When a server is off its rails, the inner ball cage has to wait at the mouth of the middle member. This part holds it there and lets go when the server arrives. Measure from the middle member's front edge, mid-height and the web's inner face.

The cage has an upright tab at x 27 to 27.35, y −0.4 to 5.6, up to z 1.4. The cage's floor behind it reaches z 0.4. The tab must not move rearward until released.

The inner member carries a round rivet head, 7 mm across, at z 1.8 to 2.8. It travels along y 3.1 from the front, pauses at x 23 when the server locks, then passes on rearward. It comes back the same way.

A lock plate leaves x from 2.8 and y −9.2 to 1.6 free. Pawls pass at z 2.9. The web is 1.5 mm thick, and its back must stay smooth. Make 200,000 a year.

A hook on a springy arm does this in one acetal moulding, with no separate spring. The arm is 2 mm wide and 2 mm high, and reaches z 2.6, under the pawls but 0.8 mm into the rivet head's path.

The hook's square face stands 0.2 mm behind the cage's tab and overlaps it by 1.6 mm, so a rearward push can't cam it open. Ahead of it a ridge stands 1.8 mm out from the arm, with a ramp toward the front. The rivet head pushes the ridge aside by 1.6 mm. The hook sits further out on the arm and moves about 2.4 mm, which frees the tab. Bending strain at the root is about 3%, and only while the head is at the ridge.

The pad at the root is 1.5 mm thick. One flush rivet holds it, and a 2 mm dowel beside the rivet stops it turning. I gate the mould at the arm's free tip, where a vestige touches nothing.

CAD program (CadQuery, mm):

```python
"""Cage detent. Its square hook holds the inner cage forward until the server is in: then a rivet of the inner member bends it aside.

x = 0 lies 25 mm ahead of the middle member's front edge, and z = 0 lies 0.6 mm over the web's inner face; y = 0 is mid-height.
"""

import cadquery as cq

T = 1.5
CAGE_T, CAGE_R = 0.35, 0.2
PLAY = 0.2
CAGE_ROOM = 0.6
RIVET = 3
SINK = 0.6
FIT = 0.1
DOWEL = 2
LOCK_END = 52
BLOCK_L = 8
DETENT_Y = -0.6
DETENT_W = 2
DETENT_H = 2
DETENT_HOOK = 1.8
DETENT_X, DETENT_ROOT, DETENT_PAD, DETENT_RIVET, DETENT_DOWEL = 28, 34.5, (-9, 1), (31.2, -5.8), (31.2, -1)


def outline(*corners, r=0.8):
    """A face from corners (x, y) or (x, y, radius)."""
    points = [c[:2] for c in corners]
    face = cq.Sketch().polygon(points + points[:1])
    for x, y, radius in [(*c, r)[:3] for c in corners]:
        if radius:
            face = face.reset().vertices(cq.selectors.NearestToPointSelector((x, y, 0))).fillet(radius)
    return face.reset()


hook, end, tip, back = LOCK_END + CAGE_T + CAGE_R, LOCK_END + 6, DETENT_Y + DETENT_HOOK, DETENT_Y - DETENT_W
ridge = LOCK_END - BLOCK_L / 2 - 1.5

pad = (
    cq.Workplane("XY", origin=(0, 0, -CAGE_ROOM))
    .placeSketch(outline((DETENT_X, DETENT_PAD[0]), (DETENT_ROOT, DETENT_PAD[0]), (DETENT_ROOT, DETENT_PAD[1]), (DETENT_X, DETENT_PAD[1])))
    .extrude(T)
)
arm = (
    cq.Workplane("XY")
    .placeSketch(outline((DETENT_X + 1, back), (end, back, 0.5), (end, DETENT_Y, 0.5), (LOCK_END - 0.5, DETENT_Y, 0.2), (LOCK_END - 0.5, tip, 0.3),
                         (ridge, tip, 2), (ridge - 4, DETENT_Y, 2), (DETENT_X + 1, DETENT_Y)))
    .extrude(DETENT_H)
)
catch = (
    cq.Workplane("XY")
    .placeSketch(outline((hook, back + 0.5, 0), (end - 1, back + 0.5, 0), (end - 1, DETENT_Y, 0), (hook + 1.2, tip), (hook, tip, 0.2)))
    .extrude(T - CAGE_ROOM)
)
dowel = (
    cq.Workplane("XY", origin=(0, 0, -CAGE_ROOM))
    .pushPoints([DETENT_DOWEL])
    .circle(DOWEL / 2)
    .extrude(PLAY - T)
)

result = (
    pad.union(arm)
    .union(catch)
    .union(dowel)
    .copyWorkplane(cq.Workplane("XY", origin=(0, 0, T - CAGE_ROOM)))
    .pushPoints([DETENT_RIVET])
    .cskHole(RIVET + FIT, RIVET + 2 * SINK, 90)
)
```
